A drone lands on two skids, each carried by two legs. This fitting joins a leg to its skid.

- Both are carbon tubes of 25 mm outside diameter. The skid runs through; the leg meets it at a right angle, and its end stands 15.5 mm from the skid's axis.
- Each tube is drilled 4.1 mm straight through. The skid's hole is where the axes cross, square to both tubes. The leg's hole is 42 mm up from the skid's axis and parallel to the skid.
- The skid's axis is 22 mm above the ground. A foam foot on the skid begins 50 mm from the leg's axis.
- A firm landing puts 245 N on each leg, which leans 20° from upright.
- A broken tube must come out with hand tools.
- Stones, water and sun; 320 a year.

The landing load should go from tube to tube by contact, not through the bolts. So the leg's socket has a floor at 15.5 mm, and the leg's end stands on it. The socket is 62 mm high from the skid's axis and holds 46.5 mm of leg, which takes the sideways part of the load, 245 N x sin 20° = 84 N.

Rain runs down the leg into the socket's mouth. Over a closed floor it would find no way out below the bolt hole and would stand up to 24 mm deep, where frost can split the socket. So there is a 4 mm drain hole, centred at the height of the floor and 7 mm deep from outside, which passes under the leg's wall and empties the tube as well. It is on the side toward the drone's middle, where the floor is lowest. The fitting would also go on turned by half, so whoever fits it must see that the hole faces inward.

The skid passes through a sleeve 56 mm long, which ends 22 mm short of the foot. Both bores are 25.3 mm, so the tubes slide in and out by hand, and the walls are about 3.4 mm.

One M4 bolt through each tube only keeps it from pulling out or turning. Small round bosses, 33 mm over their faces, give bolt head and nut a flat seat on the curved sleeves.

Two crossing bores would need sliding cores in a mould, too much for 320 a year. I print it in PA12 powder, which is tough and takes up little water.

The part in CadQuery (millimetres):

```python
"""Tee."""

import math
import cadquery as cq

ARM_Z = 790  # plane of the arm tubes
CLEAR = {3: 3.4, 4: 4.5}  # clearance holes
FLOOR_T = 1
HUB_H = 54  # between the plates
FLOOR_Z = ARM_Z - HUB_H / 2  # top of the lower plate
BELLY_Z = FLOOR_Z - FLOOR_T
SKID_Z = 22
SPLAY = 20
LEG_D = 25
LEG_L = 760
LEG_SPAN = (BELLY_Z - SKID_Z) / math.cos(math.radians(SPLAY))
SOCKET_STOP = 12
TEE_D, TEE_L, TEE_H, TEE_BOLT_Z, TEE_FLATS = 32, 56, 62, 42, 33
TEE_FLOOR = LEG_SPAN - SOCKET_STOP - LEG_L
DRAIN_D, DRAIN_DEPTH = 4, 7  # from outside to within the leg's wall


def rod(plane, d, length, z=0):
    """A round bar along the plane's normal, centred at height z."""
    return cq.Workplane(plane, origin=(0, 0, z)).circle(d / 2).extrude(length / 2, both=True)


tee = (
    rod("XZ", TEE_D + 0.4, TEE_L)
    .union(cq.Workplane("XY").circle(TEE_D / 2).extrude(TEE_H))
    .union(rod("YZ", 10, TEE_FLATS))
    .union(rod("XZ", 10, TEE_FLATS, TEE_BOLT_Z))
)

tee = tee.cut(rod("XZ", LEG_D + 0.3, TEE_L))
tee = tee.cut(
    cq.Workplane("XY", origin=(0, 0, TEE_FLOOR))
    .circle((LEG_D + 0.3) / 2)
    .extrude(TEE_H - TEE_FLOOR)
)
tee = tee.faces(">Y").edges(cq.selectors.RadiusNthSelector(0)).chamfer(0.6)
tee = tee.faces(">Z").edges(cq.selectors.RadiusNthSelector(0)).chamfer(0.6)

tee = tee.cut(rod("YZ", CLEAR[4], TEE_FLATS))
tee = tee.cut(rod("XZ", CLEAR[4], TEE_FLATS, TEE_BOLT_Z))
tee = tee.cut(
    cq.Workplane("YZ", origin=(DRAIN_DEPTH - TEE_D / 2, 0, TEE_FLOOR))
    .circle(DRAIN_D / 2)
    .extrude(-TEE_D / 2)
)  # drain under the leg's end; this side faces the drone's middle

result = tee
```
